- 600 a year.
- Hangs from the underside of a robot's steel deck. A pair of them holds a sensor cradle.
- Datum: the deck's underside, the post's front face, and its centre line.
- Deck: 3 mm mild steel, with two slots of 5.2 x 3 mm, 9.5 mm behind the front face and 11.5 mm to each side. The joint is permanent, and the deck's top must stay clear.
- Cradle: its flange lies on the front face, with M3 screws from the front, 11 and 29 mm below the deck.
- Below: a battery pack slides past, 79 mm under the deck.
- Load: half of a 0.5 kg cradle and sensor, about 30 mm ahead of the front face. The post must hang square, because the sensor's level depends on it.

Squareness matters here more than strength: the load bends the post with less than 0.1 N m. A channel of 2 mm S235, 25 mm wide and 12 deep, has a broad cut end that can be pressed flat against the deck.

Two tongues on the flanges, 5 mm wide and 2.5 long, enter the deck's slots and place the post. They end 0.5 mm below the deck's top, and are plug-welded from above while the end is pressed home. The weld fills the slots, and there is no tab or screw under the deck where the cradle's flange goes.

The web has two holes for M3 clinch nuts, 18 mm apart, so the cradle's screws need no hand behind the post. The channel is 73 mm long, which leaves 6 mm above the battery. It is laser cut and folded, and powder coated after welding, with the threads masked.

The part in build123d (millimetres):

```python
"""Front post. z = 0 is its lower end and z = 73 the deck's underside; x runs backward from the front face.
MID_Z (the deck's underside), FRONT_Z (the lower end) and CRADLE_SCREWS_Z are heights above the floor."""

from build123d import *

SIDES = (-1, 1)
SHEET = 2
CLINCH = {3: (4.2, 6.3, 1.5), 4: (5.4, 7.9, 2), 5: (6.4, 8.7, 2)}  # clinch nuts: shank, body, height
MID_Z = 258
POST_W = 25
POST_DEPTH = 12
FRONT_Z = 185
TONGUE = (5, 2.5)
TONGUES = [(POST_DEPTH - TONGUE[0] / 2, s * (POST_W - SHEET) / 2) for s in SIDES]
CRADLE_SCREWS_Z = (229, 247)
LOW = (Align.CENTER, Align.CENTER, Align.MIN)
X = Vector(1, 0, 0)
Z = Vector(0, 0, 1)


def facing(point, way):
    """A place at point whose z runs along way."""
    return Plane(origin=point, z_dir=way).location


def folded(plane, t, *corners):
    """The cut through a strip with square folds. The corners run along one face, and the metal lies to their left."""
    near = [Vector(c) for c in corners]
    ways = [(b - a).normalized() for a, b in zip(near, near[1:])]
    lefts = [Vector(), *(Z.cross(w) for w in ways), Vector()]
    far = [p + (a + b) * t for p, a, b in zip(near, lefts, lefts[1:])]
    with BuildSketch(plane) as cut:
        with BuildLine():
            Polyline(*near, *far[::-1], close=True)
        make_face()
        for k in range(1, len(near) - 1):
            outside, inside = (near[k], far[k]) if ways[k - 1].cross(ways[k]).Z > 0 else (far[k], near[k])
            fillet(cut.vertices().sort_by_distance(outside)[0], 2 * t)
            fillet(cut.vertices().sort_by_distance(inside)[0], t)
    return cut.sketch


def channel():
    return folded(Plane.XY, SHEET, (POST_DEPTH, POST_W / 2), (0, POST_W / 2), (0, -POST_W / 2), (POST_DEPTH, -POST_W / 2))


with BuildPart() as post:
    extrude(channel(), MID_Z - FRONT_Z, Z)
    with Locations(*[(x, y, MID_Z - FRONT_Z) for x, y in TONGUES]):  # plug-welded from above while the cut end is pressed to the deck, so the post stays square
        Box(TONGUE[0], SHEET, TONGUE[1], align=LOW)
    with Locations(*[facing((0, 0, z - FRONT_Z), X) for z in CRADLE_SCREWS_Z]):
        Hole(CLINCH[3][0] / 2, SHEET + 1)

result = post.part
```
